This housing keeps a pool robot's pump motor and driver board dry at 2 m depth (20 kPa). Datum: the middle of the shaft; y to the rear, z up. The motor, 42 mm across, fills y −28 to 28. Its rear face has a 17.5 mm pilot and M4 holes at z ±14.5. Its leads run at z −23 and end in a two-pole XH plug, which must pass to the board. A 52 mm heat sleeve, 50 mm long, surrounds it and sheds 6 W. The 50 mm round board sits at y 37, with 2.9 mm screws at x ±20.5. Sealed caps close both ends at y ±56, each with four M3 screws on 34.5 mm radius at 45 degrees. A cable swivel with an 11.2 mm spigot and 3.5 mm screws at x ±12.8 stands at y 43, z 38. The hood's bosses end at x ±35.5, y ±22, z 1.5. A lid at z −53, level with the rim of the tray that it lies in, must be kept from rising, and the tray with it. 20,000 a year.

Every fit here must hold in warm water, so I mould the tube in PBT with 30 percent glass, which hardly swells. At 20 kPa from outside the hoop stress is about 0.02 × 29.5 / 2.3 = 0.26 MPa; moulding and sealing faces set the wall, not strength.

The tube is 59 mm outside. Two slides form its rooms from the ends, both 54.4 mm wide at the mouth and narrowing by 0.5 degrees a side. They meet at a 3 mm bulkhead that takes the motor's pilot and screws and has a slot for its plug. The taper brings the wall within 0.5 to 0.9 mm of the heat sleeve.

Flanges 3.5 mm thick leave room behind them for lock nuts. Four feet meet the hood's bosses, a neck carries the swivel, and two posts the board. Underneath, a keel 2.6 mm thick ends 0.3 mm above the lid, so that the lid can't lift, nor the tray, which would have to push the lid up with it.

CAD program (CadQuery, mm):

```python
"""Pod tube."""

import math
import cadquery as cq

DRAFT = 0.75
TRAY_TOP = 109
PUMP_Z = 162
POD_R = 29.5
POD_HALF = 56
FLANGE = 3.5
BOLT_R = 34.5
POD_BORE, POD_FEET, KEEL_HALF = 54.4, [(sx * 35.5, sy * 22) for sx in (-1, 1) for sy in (-1, 1)], 53
NECK_Y = 43
NECK_TOP = 200
NECK_BORE = 11.4
NECK_SCREW = 12.8
MOTOR_HALF = 28
MOTOR_HOLES = 14.5
LEAD_Y = -23
BOARD_AT = 37
BOARD_HOLES = 20.5
SIDES = (-1, 1)


def tan(degrees):
    return math.tan(math.radians(degrees))


def polar(radius, degrees):
    return radius * math.cos(math.radians(degrees)), radius * math.sin(math.radians(degrees))


def post(start, end, d, draft=DRAFT):
    """A round boss or core pin, d across at its start and narrowing toward its end; a negative draft widens it."""
    axis = cq.Vector(*end) - cq.Vector(*start)
    height = axis.Length
    return cq.Workplane(obj=cq.Solid.makeCone(d / 2, d / 2 - height * tan(draft), height, cq.Vector(*start), axis))


def pilot(start, end, screw):
    """The cored hole for a tapping screw of that size, with its mouth at the start."""
    return post(start, end, 0.82 * screw, 0.6)


BOLTS = [polar(BOLT_R, 45 + 90 * k) for k in range(4)]


def make_flange():
    """The flange at the +y end, its back drafted both ways from the middle."""
    backs = [(POD_HALF - FLANGE - (BOLTS[0][1] - abs(z)) * tan(0.6), z) for z in (-45, 0, 45)]
    room = cq.Workplane("YZ").polyline([*backs, (70, 45), (70, -45)]).close().extrude(50, both=True)
    return (
        cq.Workplane("XZ", origin=(0, POD_HALF, 0))
        .polyline([polar(r, 45 * k) for k, r in enumerate([33.5, 40.6] * 4)])
        .close()
        .extrude(2 * FLANGE)
        .edges("|Y")
        .filter(lambda e: math.hypot(e.Center().x, e.Center().z) > 40)
        .fillet(6)
        .edges("|Y")
        .filter(lambda e: math.hypot(e.Center().x, e.Center().z) < 34)
        .fillet(30)
        .intersect(room)
    )


def pod_bores():
    """The front and the rear room of the pod tube, parted by the motor's bulkhead."""
    front = post((0, -POD_HALF, 0), (0, MOTOR_HALF, 0), POD_BORE, 0.5)
    rear = post((0, POD_HALF, 0), (0, MOTOR_HALF + 3, 0), POD_BORE, 0.5)
    return front, rear


def make_pod_tube():
    """Lies along y about the shaft, with the swivel's neck on top."""
    tube = cq.Workplane("XZ").circle(POD_R).extrude(POD_HALF, both=True)
    flange = make_flange()
    tube = tube.union(flange).union(flange.mirror("XZ"))

    for x, y in POD_FEET:
        s = math.copysign(1, x)
        inner, outer = s * 27, x + s * 5
        foot = cq.Workplane("XY").box(abs(outer - inner), 12, 3).edges("|Z").fillet(2)
        tube = tube.union(foot.translate(((inner + outer) / 2, y, 0)))

    neck = NECK_TOP - PUMP_Z
    tube = tube.union(post((0, NECK_Y, neck), (0, NECK_Y, 20), NECK_BORE + 5.6, -1))
    for s in SIDES:
        tube = tube.union(post((s * NECK_SCREW, NECK_Y, neck), (s * NECK_SCREW, NECK_Y, 20), 7.2, -1))
    web = cq.Workplane("YX", origin=(0, NECK_Y, neck)).rect(4, 2 * NECK_SCREW).extrude(neck - 20, taper=-1)
    tube = tube.union(web)

    # a keel that holds lid and tray down
    keel_top, keel_foot = 1 - POD_R, TRAY_TOP + 0.3 - PUMP_Z
    keel = (
        cq.Workplane("YX", origin=(0, 0, keel_top))
        .rect(2 * KEEL_HALF, 2.6)
        .extrude(keel_top - keel_foot, taper=0.7)
    )
    tube = tube.union(keel)

    front, rear = pod_bores()
    for s in SIDES:
        rear = rear.cut(post((s * BOARD_HOLES, BOARD_AT, 0), (s * BOARD_HOLES, MOTOR_HALF, 0), 6, -DRAFT))
    tube = tube.cut(front).cut(rear)

    # Through the bulkhead: the motor's pilot and screws, and a slot that passes its plug
    bulkhead = cq.Workplane("XZ", origin=(0, MOTOR_HALF + 4, 0))
    holes = bulkhead.circle(17.6 / 2).pushPoints([(0, s * MOTOR_HOLES) for s in SIDES]).circle(4.4 / 2).extrude(5)
    slot = (
        cq.Workplane("XZ", origin=(0, MOTOR_HALF + 4, LEAD_Y + 0.1))
        .rect(9, 6)
        .extrude(5)
        .edges("|Y")
        .fillet(1.5)
    )
    tube = tube.cut(holes).cut(slot)

    for s in SIDES:
        tube = tube.cut(pilot((s * BOARD_HOLES, BOARD_AT, 0), (s * BOARD_HOLES, MOTOR_HALF - 0.5, 0), 2.9))
    for y in (POD_HALF, 4 - POD_HALF):
        tube = tube.cut(cq.Workplane("XZ", origin=(0, y, 0)).pushPoints(BOLTS).circle(3.4 / 2).extrude(4))
    tube = tube.cut(cq.Workplane("XY").pushPoints(POD_FEET).circle(3.9 / 2).extrude(2, both=True))

    tube = tube.cut(post((0, NECK_Y, neck), (0, NECK_Y, 24), NECK_BORE + 0.08, 0.5))
    tube = tube.cut(post((0, NECK_Y, neck), (0, NECK_Y, neck - 2), NECK_BORE + 1.2, 25))
    for s in SIDES:
        tube = tube.cut(pilot((s * NECK_SCREW, NECK_Y, neck), (s * NECK_SCREW, NECK_Y, neck - 11), 3.5))
    return tube


result = make_pod_tube()
```
